A small air cylinder hangs rod-down beside an electric screwdriver and moves it. We need the bracket between cylinder and head plate.

The cylinder is an ISO 6432 type of 16 mm bore. Its threaded nose, M16 × 1.5, is 17 mm long below a flat shoulder, and takes a nut 6 mm high and 22 mm across flats. Its axis is 22 mm in front of the head plate's face. Two M4 screws come through that plate from behind, 10 mm to the left and 3 mm to the right of the axis, 5.5 mm below the cylinder's shoulder.

At 6 bar the cylinder pushes down with 120 N, and lifts the bracket by as much, several thousand times a day. Its rod has a floating joint, so exact alignment isn't needed. Yearly quantity is 300.

The nose settles the thickness: 17 mm less the 6 mm nut leaves 11 mm, so the nut uses its whole thread and nothing hangs below it. The screws then sit exactly in the middle of the edge.

With a floating joint on the rod, a plain clearance hole of 16.2 mm is enough; a thread in the bracket would only add work. The block is 30 mm wide and 36 mm deep, so the nut, 25.4 mm over its corners, bears fully.

The 120 N act 22 mm from the plate: 2.6 N m. Over the 5.5 mm from screw line to edge that is 480 N, shared by two M4 screws in threads 9.2 mm deep. They end short of the large hole.

A sawn block of 6061-T6, milled, tumbled and anodised, does it without any tooling.

CAD program (CadQuery, mm):

```python
"""Cylinder bracket. x runs to the right, with the cylinder's axis at 49; y is up from the cylinder's shoulder, z forward from the head plate's face.
So REAR means up here, and DOWN toward the plate."""

import cadquery as cq

CYLINDER_X = 49
CYLINDER_W = 22
CYLINDER_SCREW_X = (39, 52)
PITCH = {3: 0.5, 4: 0.7, 5: 0.8, 6: 1.0, 8: 1.25}


def tap(part, plane, points, m, depth):
    """Cuts blind tapped holes along the plane's normal, each with its deeper core hole."""
    pitch = PITCH[m]
    for across, deep in [(m, depth), (m - pitch, depth + 1.6 * pitch)]:
        part = part.cut(cq.Workplane(plane).pushPoints(points).circle(across / 2).extrude(deep))
    return part


CYLINDER_BRACKET_T = 11


def make_cylinder_bracket():
    height = CYLINDER_W + 14
    part = (
        cq.Workplane("XZ", origin=(CYLINDER_X, 0, height / 2))
        .rect(30, height)
        .extrude(CYLINDER_BRACKET_T)
        .edges("|Y")
        .fillet(2)
    )
    # the M16 x 1.5 nose of an ISO 6432 cylinder
    nose = cq.Workplane("XZ", origin=(CYLINDER_X, 0, CYLINDER_W)).circle(16.2 / 2).extrude(CYLINDER_BRACKET_T)
    part = part.cut(nose)
    return tap(part, "XY", [(x, -CYLINDER_BRACKET_T / 2) for x in CYLINDER_SCREW_X], 4, 9.2)


result = make_cylinder_bracket()
```
